- Closes the outer bearing of a track's drive shaft against rain and grit, and stops the bearing from moving outward.
- Datum: the shaft's axis and the outer face of the bearing housing.
- Housing: aluminium, 10 mm thick, with a round end of 41 mm radius and a 35 mm bore right through.
- Bearing: 17 × 35 × 10, level with the face. Only its outer ring may be touched, from 29 mm diameter outward. The shaft ends 0.5 mm behind the face.
- Side thrust from the shaft: take 250 N.
- It is on the trolley's widest part and will scrape along stair walls, so it should be low and have nothing to catch.
- 1,200 a year.

A round, low cap that touches the bearing only on a ring 3 mm wide is a turning job. It comes off aluminium 6061-T6 bar, which stands rain without paint.

The flange is 58 mm across and 3 mm thick. A recess 29 mm wide and 1 mm deep keeps the cover off the seal and the inner ring, while the rim round it stops the outer ring. Over the recess only 2 mm would be left, so a boss 36 mm across and 2 mm high brings the middle to 4 mm.

Twelve M3 screws stand on a 45 mm circle. That leaves 3.5 mm of housing between thread and bore. Their heads are countersunk, in the land between the boss and the rim, so no screw catches a wall. Square edges still would: the flange would end in a step 3 mm high, and the boss in one of 2 mm, of which a bevel of 0.5 mm would leave 1.5 mm. So the flange has a bevel of 2.5 mm at 45° on its outer edge and the boss one of 1.5 mm, and only 0.5 mm stands upright at each. The flange's width makes room for its bevel: 0.6 mm is left beside the screw heads, where a flange of 54 mm would have only 1.1 mm there for the bevel and all. The whole cover stands out 5 mm.

The model, in FreeCAD:

```python
"""Hub cover."""

import math

import FreeCAD as App
import Part
from FreeCAD import Vector

COVER_D, COVER_T, COVER_BOSS, COVER_RECESS, COVER_SCREWS = 58, 3, (36, 2), (29, 1), (12, 22.5)
COVER_BEVELS = (2.5, 1.5)  # flange and boss, at 45 degrees, so that they slide along a wall


def polar(centre, r, angle):
    return centre[0] + r * math.cos(math.radians(angle)), centre[1] + r * math.sin(math.radians(angle))


def turned(*profile):
    """A solid of revolution about Z, from (diameter, z) corners of half its section."""
    points = [Vector(d / 2, 0, z) for d, z in profile]
    face = Part.Face(Part.makePolygon(points + points[:1]))
    return face.revolve(Vector(0, 0, 0), Vector(0, 0, 1), 360)


def countersunk(d, at, along, depth):
    """The room of a clearance hole with the seat of an ISO 10642 head."""
    head, through = 2.24 * d, CLEARANCE[d]
    room = turned((0, 0), (head, 0), (through, (head - through) / 2), (through, depth), (0, depth))
    room.Placement = App.Placement(Vector(*at), App.Rotation(Vector(0, 0, 1), along))
    return room


CLEARANCE = {3: 3.4, 4: 4.5, 5: 5.5, 6: 6.6, 8: 9, 10: 11}
DOWN = Vector(0, 0, -1)


def cover_screws():
    count, radius = COVER_SCREWS
    return [polar((0, 0), radius, k * 360 / count) for k in range(count)]


(boss, high), (recess, deep), (bevel, boss_bevel) = COVER_BOSS, COVER_RECESS, COVER_BEVELS
cover = turned(
    (0, deep),
    (recess, deep),
    (recess, 0),
    (COVER_D, 0),
    (COVER_D, COVER_T - bevel),
    (COVER_D - 2 * bevel, COVER_T),
    (boss, COVER_T),
    (boss, COVER_T + high - boss_bevel),
    (boss - 2 * boss_bevel, COVER_T + high),
    (0, COVER_T + high),
)
result = cover.cut([countersunk(3, (*at, COVER_T), DOWN, COVER_T) for at in cover_screws()])
Part.show(result)
```
